Ribs are wanted to brace the legs of a robot stand against its column, one per leg, 1,600 a year. Radii are from the column's axis and heights from the top of the leg plate.
- The column is 304.8 mm in outside diameter and of steel.
- A steel ring of radius 186 closes it, with its underside at 256.9 mm. Six M12 holes for the plate above are tapped right through it at radius 165, evenly spaced; two of them lie over the middle of a leg.
- The leg is a flat steel plate, 138 mm wide. A foot at radius 402 pushes it up with 1.8 kN; the foot's washer begins at radius 387 and must stay free.
- Weld beads run round the column, up to 10 mm wide at the bottom and 6 mm at the top, and may not be interrupted.
- The stand is hosed down and moved by hand, so no sharp edges.

The rib ties three steel parts together, so it is weldable S235: a flat triangle, laser cut from 7.94 mm plate and tumbled to take off the sharp edges. At 1,600 a year a flat blank with no bending is the cheapest form.

It runs out to radius 380, 7 mm short of the foot's washer, and up the full 256.9 mm to the ring. If it carried the foot's whole moment alone, 1.8 kN × 250 mm over the 213 mm joint at the column would give about 7.5 MPa. Toward the toe, where the rib is low, the leg plate carries the load.

The two inner corners are cut off, 32 mm below and 12 mm above, so the beads round the column run through unbroken. On two legs the top edge does not fit the ring as drawn: it begins at radius 164.4, and the ring's tapped hole there reaches out to 171, so over 6.6 mm the rib's weld would run into the thread. A rib cut back past the hole would keep only 13 mm of edge to weld. Before welding, the ring must therefore be turned by 15° on the column, with all that is bolted to it, and its designer is asked for this; the nearest hole's middle is then 43 mm from a rib's, and the rib keeps its whole top edge. The outer toe is left 6 mm high, because a feather edge would melt away in welding. A 30 × 10 mm slot lies along the sloping edge, with about 13 mm of metal outside it.

CAD program (CadQuery, mm):

```python
"""Gusset."""

import math
import cadquery as cq

STAND_H = 420
STAR_TOP = 125
COLUMN_R = 152.4
TOP_R = 186  # the ring must be turned by 15 degrees before welding: as drawn, two of its tapped holes lie over gussets
TOP_T = 19.05
TOP_Z = STAND_H - 2 * TOP_T
GUSSET_T, GUSSET_TOE, GUSSET_NOSE, GUSSET_SNIPE, GUSSET_SLOT = 7.94, 380, 6, (32, 12), (328, 44, 30, 10)


def gusset_outline():
    h, (low, high) = TOP_Z - STAR_TOP, GUSSET_SNIPE
    return [(COLUMN_R + low, 0), (GUSSET_TOE, 0), (GUSSET_TOE, GUSSET_NOSE), (TOP_R - 2, h), (COLUMN_R + high, h), (COLUMN_R, h - high), (COLUMN_R, low)]


GUSSET_SLOPE = math.degrees(math.atan2(TOP_Z - STAR_TOP - GUSSET_NOSE, TOP_R - 2 - GUSSET_TOE))


def make_gusset():
    x, y, length, width = GUSSET_SLOT
    return (
        cq.Workplane("XY")
        .polyline(gusset_outline())
        .close()
        .moveTo(x, y)
        .slot2D(length, width, GUSSET_SLOPE)
        .extrude(GUSSET_T)
    )


result = make_gusset()
```
